M10 bolts hold a forklift's cab to its frame, straight through the front pillars. A pillar is a rectangular tube, 60 x 80 mm with 4 mm walls, and the bolt crosses its 80 mm depth, 20 mm from the outer face. Tightened to 20 kN, the bolt would pull the hollow walls together and then work loose, so something inside must take that force. A bracket lies flat on one face and a nut on the other. There are six bolts on a truck, which makes 1,200 pieces a year.

The job is pure compression over 80 mm, so a plain piece of S235 tube does it: 16 mm outside, 2.5 mm wall, sawn to the pillar's depth. The 11 mm bore passes an M10 with 1 mm to spare.

Its section is 106 mm², so 20 kN presses it with 189 MPa, under S235's 235 MPa yield. That is also its limit. A high-strength M10 pulled to its full tension, over 40 kN, would crush it, so the tightening torque has to be held to the 20 kN.

The sleeve goes through 16 mm holes in both walls and is welded in flush. The bracket and the nut then seat flat, rain can't get into the pillar round the bolt, and nothing falls out when the cab is lifted off.

CAD program (CadQuery, mm):

```python
"""Front sleeve."""

import cadquery as cq

PILLAR = (60, 80, 4)
FRONT_SLEEVE = (16, 2.5)


def sleeve(d, wall):
    return cq.Workplane("XY").circle(d / 2).circle(d / 2 - wall).extrude(PILLAR[1])


result = sleeve(*FRONT_SLEEVE)
```
